The case closes a robot's elbow reducer and holds its output bearing. Heights are from the top of the gear set's pin ring, on the joint's axis. That ring is 146 mm across, has a 115 mm spigot 3.5 mm high, an O-ring of 118 mm bore in its face, and twelve M5 screws on a 134 mm circle that come down through the case. The bearing, 90 × 115 × 13 mm, lies from 4 to 17 mm, and its outer ring must be clamped. Between spigot and outer ring lies a shim, nominally 0.5 mm and picked from 0.3 to 0.7 mm, so that the ring is pinched by 0.02 mm. Above it goes a 100 × 120 × 8 mm lip seal. The moving arm begins at 31 mm. The housing's 146 mm bore surrounds the lowest 15 mm. A 6 mm dowel at 75° on the screw circle sets the angle. At the joint's zero, a 3 mm key lies in a notch in the arm's rim and in one across the case's top, 2 mm deep, at −15°. On top sits a stop arc, keyed by 6 mm pins at 45 and 135° on the screw circle, which takes up to 27 kN. Grease needs a way out above the bearing. We build 60 a year.

Bearing, seal and stop all hang on this ring, and there is little wall between them. I turn it from 42CrMo4 bar, since the pins press hard on their holes when the stop is struck, then drill and blacken it.

The ring is 29 mm high, which leaves 2 mm to the arm. Its 115 mm bore fits over the pin ring's spigot and centres the case, so the outside is 145.8 mm and stays free in the housing. A lip 4 mm thick, closed in to 106 mm, clamps the bearing's outer ring from above and is the floor of the 120 mm seal seat.

The screw heads are sunk 7 mm, so the stop arc lies flat. Their 9 mm counterbores leave 2.5 mm to the seal's bore and 1.4 mm to the outside, so the pattern can't grow. The stop pins stand 12 mm deep between the screws. A threaded radial hole through the lip lets grease out and takes a plug.

The model, in build123d:

```python
"""Small reducer case. Here z = 0 is the pin ring's seat in the housing; the pin ring's top face, from which the brief measures and on which the case stands, is at z = 28."""

from types import SimpleNamespace as Sizes
from build123d import *

SHOULDER_RANGE = (-70, 130)
ELBOW_RANGE = (-80, 83)
CLEARANCE = {3: 3.4, 4: 4.5, 5: 5.5, 6: 6.6, 8: 9, 10: 11, 12: 13.5, 16: 17.5, 20: 22}
COUNTERBORE = {3: 6, 4: 7.5, 5: 9.5, 6: 11, 8: 14, 10: 17}
CAP_HEAD = {3: (5.5, 2.5), 4: (7, 3), 5: (8.5, 4), 6: (10, 5), 8: (13, 6), 10: (16, 8), 12: (18, 10), 16: (24, 14)}  # ISO 4762: head, key
CASE_PLAY = 0.2
PRESS, SLIP = 0.02, 0.03  # reamers under and over a dowel's size
LEAD_IN = 0.5
MARK = 3
MARK_DEPTH = 2
SERVO_130 = Sizes(side=130, corner=165, flange=13, pilot=(110, 6), circle=145, bolt=8, shaft=22, shoulder=8, tip=45, key=0, stator=78, brake=36, encoder=44, sockets=(58, 15), plugs=(23, 17))
SERVO_80 = Sizes(side=80, corner=104, flange=8, pilot=(70, 3), circle=90, bolt=5, shaft=19, shoulder=5, tip=40, key=0, stator=80, brake=36, encoder=30, sockets=(40, 12), plugs=(17, 12))
PIN_RING = 28
BEARING_AT = 32
CASE_LIP = 4
CASE_SINK = 7
FLANGE_PILOT = 3
LARGE = Sizes(d=170, circle=156, bolt=6, bolt_length=65, bearing=(100, 140, 16), seal=(110, 130, 8), bore=128, floor=26, servo=SERVO_130, servo_bolt=25,
              crank=(35, 55, 10), input_seal=(35, 47, 7), out_circle=82, out_angles=(49, 90, 131, 229, 270, 311), outlet=135, o_rings=(132, 142), mark=15,
              beam=90, sweep=[90 - angle for angle in reversed(SHOULDER_RANGE)], stop_pin=10, stop_circle=154, stop_pins=(200, 280), crush=(20, 30), out_pin=(10, 15), dowel=(8, 70), dowel_angle=255)
SMALL = Sizes(d=146, circle=134, bolt=5, bolt_length=60, bearing=(90, 115, 13), seal=(100, 120, 8), bore=106, floor=22, servo=SERVO_80, servo_bolt=16,
              crank=(30, 47, 9), input_seal=(30, 42, 7), out_circle=74, out_angles=(30, 90, 150, 210, 270, 330), outlet=225, o_rings=(110, 118), mark=-15,
              beam=-90, sweep=[angle - 90 for angle in ELBOW_RANGE], stop_pin=6, stop_circle=134, stop_pins=(45, 135), crush=(14, 20), out_pin=(8, 10), dowel=(6, 60), dowel_angle=75)
for joint in (LARGE, SMALL):
    joint.bearing_top = BEARING_AT + joint.bearing[2]
    joint.case_top = joint.bearing_top + CASE_LIP + joint.seal[2]
    joint.link = joint.case_top + 2
    joint.top = joint.link + FLANGE_PILOT
    joint.cam = joint.crank[0] + 20
    joint.seal_at = -joint.crank[2] - 1
STOP_PIN_DEPTH = 12
SHOULDER_HUB = 136
ELBOW_HUB = 122
LARGE.hub, SMALL.hub = SHOULDER_HUB, ELBOW_HUB
DOWN = (Align.CENTER, Align.CENTER, Align.MAX)
TO_X = Rot(0, 90, 0)


def spaced(count, first=0):
    return [first + 360 * k / count for k in range(count)]


def ring(circle, angles, z=0, turn=Location()):
    """Places on a bolt circle. The z axis of every place points out of the metal."""
    return [Rot(0, 0, a) * Pos(circle / 2, 0, z) * turn for a in angles]


def lifted(places, by):
    return [place * Pos(0, 0, by) for place in places]


def holes(places, d, depth):
    with Locations(*places):
        Cylinder(d / 2, depth, align=DOWN, mode=Mode.SUBTRACT)


def reamed(places, d, depth):
    """Blind dowel holes, with the drill a millimetre deeper."""
    holes(places, d, depth)
    holes(places, round(d) - 0.2, depth + 1)


def sunk(seats, m, grip, sink, d=None):
    """Counterbored screw holes, placed by the faces that the heads bear on."""
    holes(seats, CLEARANCE[m], grip)
    holes(lifted(seats, sink), d or COUNTERBORE[m], sink)


def outline(points):
    """The (radius, z) corners of a profile given as (diameter, z) or (diameter, z, chamfer)."""
    flat, out = [Vector(p[0] / 2, p[1]) for p in points], []
    for k, (point, here) in enumerate(zip(points, flat)):
        beside = (flat[k - 1], flat[(k + 1) % len(flat)])
        out += [here + (other - here).normalized() * point[2] for other in beside] if len(point) > 2 else [here]
    return [(round(p.X, 4), round(p.Y, 4)) for p in out]


def polygon(points):
    with BuildLine() as line:
        Polyline(*points, close=True)
    face = Face(line.wire())
    return face if face.normal_at().Z > 0 else -face


def turn(points, mode=Mode.ADD):
    revolve(Plane.XZ * polygon(outline(points)), Axis.Z, mode=mode)


def zero_mark(mark):
    with BuildSketch(Plane(mark.place)) as slot:
        SlotCenterPoint((mark.long / 2, 0), (0, 0), MARK)
    extrude(slot.sketch, amount=-mark.deep, mode=Mode.SUBTRACT)


def face_mark(face, inner, outer, angle):
    """A groove across a face, which runs out at its edge."""
    return Sizes(place=face * Rot(0, 0, angle) * Pos(inner + MARK / 2, 0), long=outer - inner + 1, deep=MARK_DEPTH)


def case_screws(joint, z, stop=None):
    """All twelve; or those that also hold the stop plate, or the rest."""
    first, last = joint.stop_pins
    return ring(joint.circle, [a for a in spaced(12) if stop is None or (first < a < last) == stop], z)


def stop_pins(joint):
    return ring(joint.stop_circle, joint.stop_pins, joint.case_top)


def case_dowel(joint, z):
    """It clocks pin ring and case, and so the case's zero notch, to their link."""
    return ring(joint.circle, [joint.dowel_angle], z)


def grease_outlet(joint):
    """The seat of the plug, which comes out while grease goes in."""
    return ring(joint.d - CASE_PLAY, [joint.outlet], joint.bearing_top + CASE_LIP / 2, TO_X)[0]


def case_mark(joint):
    return face_mark(Pos(0, 0, joint.case_top), joint.seal[1] / 2 + 2, joint.d / 2, joint.mark)


def case_profile(joint):
    outer, seal, lip = joint.bearing[1], joint.seal[1], joint.bearing_top + CASE_LIP
    d, shoulder = joint.d - CASE_PLAY, outer - joint.bearing[2] + 4
    return [(outer, PIN_RING, 1), (d, PIN_RING, LEAD_IN), (d, joint.case_top, LEAD_IN), (seal, joint.case_top, LEAD_IN), (seal, lip), (shoulder, lip), (shoulder, joint.bearing_top), (outer, joint.bearing_top)]


joint = SMALL

with BuildPart() as case:
    turn(case_profile(joint))
    sunk(case_screws(joint, joint.case_top - CASE_SINK), joint.bolt, joint.case_top, CASE_SINK, CAP_HEAD[joint.bolt][0] + 0.5)
    reamed(stop_pins(joint), joint.stop_pin - PRESS, STOP_PIN_DEPTH)
    holes(case_dowel(joint, joint.case_top), joint.dowel[0] + SLIP, joint.case_top)
    outlet = [grease_outlet(joint)]
    holes(lifted(outlet, 0.5), 6, 8.5)
    holes(outlet, 5, 10)
    holes(outlet, 3, 24)
    zero_mark(case_mark(joint))

result = case.part
```
